This is an outer side member of a jack's welded lifting arm; two per jack, 8,000 a year. Sizes are from the main pivot with the arm down, x forward and z up.

It is welded to a 42 mm pivot tube at (0, 0), to a 16 mm spacer plug at (107, −33), and under a curved deck. The deck's underside has a radius of 1,284 mm about (499, 1206) and ends near x = 332.

A 32 mm pin at (−45, −78) brings in 31 kN forward; an M6 screw at (−45, −54) retains it. An inner ear, welded to the same tube, plug and deck, takes another 31 kN from this pin and passes its moment on to the side member. A 16 mm pin at (401, −87) carries 12.25 kN down and is locked by a 3 mm spring pin from above.

The saddle stays level, its underside 17 mm above the smaller pin's centre, while the arm rises 69°. The floor is at z = −131. Moving links leave 9.8 mm of room across the thickness. Proof load is 1.5 times these figures.

Bending decides the thickness. Beyond the deck the plate works alone, 69 mm from the saddle pin and 55 mm high. At 8 mm thick, 12.25 kN × 69 / (8 × 55² / 6) = 210 MPa, and 315 at proof. That is under S355's 355 MPa, and 8 mm fits the 9.8 mm space.

S355 welds well and laser cutting gives the whole outline. The pin holes are reamed in line after welding, since welding would pull them out of line. Powder coat protects the arm.

The top edge follows the deck's underside, then runs straight to the front eye without a notch. The belly is flat at z = −122, which gives the most depth with 9 mm left above the floor.

The front eye has a 16 mm radius, carried round far enough that no corner rises toward the saddle as the arm turns. The rear eye has a 28 mm radius, leaving 12 mm around the larger pin. A tapped M6 hole and a 3 mm cross hole take the two retainers.

The model, in CadQuery:

```python
"""Cheek, lying flat: x is forward, y is up from the floor and the thickness runs along z. The main pivot is at (191, 131)."""

from math import cos, radians, sin
import cadquery as cq

BOTTOM = 9
PIVOT = (191, 131)
SADDLE_X, EAR = 592, (146, 53)
TIP = (SADDLE_X, 44)  # under the saddle's middle, so that a centred load leaves the level links idle
CHEEK_T = 8
TIP_R = 16
EAR_R = 28
BELLY = [(551, BOTTOM), (380, BOTTOM)]
HUB_D = 42
DECK_T = 4
DECK_SLOPE = 22.5
DECK_R = 1280
DECK_RUN = 15
DECK_WRAP = HUB_D / 2 + DECK_T
PIN_D = 16
EAR_D = 32
ROLL_PIN = 3
EAR_SCREW = (EAR[0], EAR[1] + 24)  # its washer dips into a groove of the ear's pin
SPACER, SPACER_D = (298, 98), 16  # passes an inner ear's moment to its cheek


def polar(centre, radius, angle):
    return centre[0] + radius * cos(radians(angle)), centre[1] + radius * sin(radians(angle))


def deck_curve(below=0, run=DECK_RUN, skip=0):
    """The deck's long hollow curve in side view, so far under its top, from skip to run degrees."""
    centre = polar(PIVOT, DECK_WRAP + DECK_R, 90 - DECK_SLOPE)
    a0, a1 = skip - 90 - DECK_SLOPE, run - 90 - DECK_SLOPE
    return [polar(centre, DECK_R + below, a) for a in (a0, (a0 + a1) / 2, a1)]


BACK, SKIP = polar(PIVOT, HUB_D / 2 + 5, 140), 0.6  # the cheek reaches so far round the pivot tube


def cheek_plate():
    curve = deck_curve(DECK_T, skip=SKIP)
    plate = (
        cq.Workplane("XY")
        .moveTo(*curve[0])
        .threePointArc(curve[1], curve[2])
        .lineTo(*polar(TIP, TIP_R, 90))
        .threePointArc(polar(TIP, TIP_R, 0), polar(TIP, TIP_R, -64))
        .lineTo(*BELLY[0])
        .lineTo(*BELLY[1])
        .lineTo(*polar(EAR, EAR_R, 268))
        .threePointArc(polar(EAR, EAR_R, 210), polar(EAR, EAR_R, 150))
        .lineTo(*BACK)
        .lineTo(*PIVOT)
        .close()
        .extrude(CHEEK_T)
    )
    for place, d in ((PIVOT, HUB_D + 0.4), (EAR, EAR_D), (SPACER, SPACER_D + 0.4), (TIP, PIN_D)):
        plate = plate.cut(cq.Workplane("XY").moveTo(*place).circle(d / 2).extrude(CHEEK_T))
    return plate


roll_pin_hole = (
    cq.Workplane("XZ", origin=(TIP[0], TIP[1] + TIP_R, CHEEK_T / 2))
    .circle(ROLL_PIN / 2)
    .extrude(10)
)
screw_hole = cq.Workplane("XY").moveTo(*EAR_SCREW).circle(6 / 2).extrude(CHEEK_T)

result = cheek_plate().cut(roll_pin_hole).cut(screw_hole)
```
